The lifting shaft of a robot needs a stop near each end, and one design must serve both places.

- Shaft: hardened, 25 mm across. The stop must sit at any height and angle, and come off again.
- Lower stop: a rubber ring, 40 mm outside and 26 mm inside, is glued to its top and meets a nut.
- Upper stop: its underside lands on a buffer of the same diameters. It sinks into a tube of 48 mm bore without touching.
- An end plug is screwed into the shaft's top. Its flange, 28 mm across and 3 mm thick, lies on the shaft's end. It must also keep the upper stop from being pushed off, and may not stand above it.
- The lift drive presses with 650 N at most.
- Clean indoor air, hands nearby. 1,000 a year.

A slit clamp collar holds at any height without marking a hardened shaft. I turn it from C45 and chromium plate it, since it stays in sight and in reach.

At 44 mm across it covers the 40 mm buffers and clears the tube by 2 mm. It is 11 mm high, enough for an M4 clamp screw. One edge of the screw's sunk head stands out by about 0.4 mm, still clear of the tube.

The screw crosses a 1.5 mm slit, 16 mm from the axis. At about 6 kN it closes the ring on the shaft, and 2 x 6 kN x 0.12 = 1.4 kN of grip stands against 650 N.

A recess in the top, 28.4 mm across and 3 mm deep, takes the plug's flange flush. The flange overlaps the 25 mm bore by 1.5 mm all round, so the upper collar can't leave the shaft even if the clamp slips. On the lower collar the rubber ring simply covers the recess. A chamfer at the foot of the bore helps it onto the shaft.

CAD program (build123d, mm):

```python
"""Stop collar. Slit along +x; the clamp screw enters from -y. The recess in its top takes the quill plug's flange."""

from collections import namedtuple
from build123d import *

LEAD_IN = 0.5
CLEAR = {3: 3.4, 4: 4.5, 5: 5.5, 6: 6.6, 8: 9}
UP = (Align.CENTER, Align.CENTER, Align.MIN)
Fitting = namedtuple("Fitting", "d pitch head high length")
QUILL_D = 25
COLLAR_D = 44
COLLAR_H = 11
COLLAR_SCREW = 16
COLLAR_SEAT = 7.5
COLLAR_SINK = 7.6
SLIT = 1.5
PLUG = Fitting(20, 1, 28, 3, 12)  # screwed into the quill's top, its flange sunk in the collar
PLUG_PLAY = 0.4


def place(x=0, y=0, z=0, flip=False, turn=0):
    """Where a piece stands: upright or upside down, and turned about the vertical."""
    return Pos(x, y, z) * Rot(0, 0, turn) * Rot(180 * flip, 0, 0)


def bore(d, low, high, x=0, y=0):
    with Locations((x, y, low)):
        Cylinder(d / 2, high - low, align=UP, mode=Mode.SUBTRACT)


def lead_in(d, z, way=-1, x=0):
    """The chamfer at the mouth of a bore."""
    with Locations(place(x, 0, z, way < 0)):
        Cone(d / 2 + LEAD_IN, d / 2 - LEAD_IN, 2 * LEAD_IN, align=UP, mode=Mode.SUBTRACT)


def turned(*profile, x=0, mode=Mode.ADD):
    """A body of revolution about a vertical axis, from (radius, height) corners."""
    with BuildSketch(Plane.XZ) as section:
        Polygon(*[(x + r, z) for r, z in profile], align=None)
    revolve(section.sketch, Axis((x, 0, 0), (0, 0, 1)), mode=mode)


def disc(d, low, high):
    """A turned disc with both edges chamfered."""
    r = d / 2
    turned((0, low), (r - LEAD_IN, low), (r, low + LEAD_IN), (r, high - LEAD_IN), (r - LEAD_IN, high), (0, high))


with BuildPart() as collar:
    disc(COLLAR_D, 0, COLLAR_H)
    bore(QUILL_D, 0, COLLAR_H)
    bore(PLUG.head + PLUG_PLAY, COLLAR_H - PLUG.high, COLLAR_H)
    lead_in(QUILL_D, 0, 1)
    Box(COLLAR_D, SLIT, COLLAR_H, align=(Align.MIN, Align.CENTER, Align.MIN), mode=Mode.SUBTRACT)
    for d, y, turn in ((COLLAR_SINK, -COLLAR_SEAT, 90), (CLEAR[4], 0, 90), (4, 0, -90)):
        with Locations(Location((COLLAR_SCREW, y, COLLAR_H / 2), (turn, 0, 0))):
            Cylinder(d / 2, COLLAR_D / 2, align=UP, mode=Mode.SUBTRACT)

result = collar.part
```
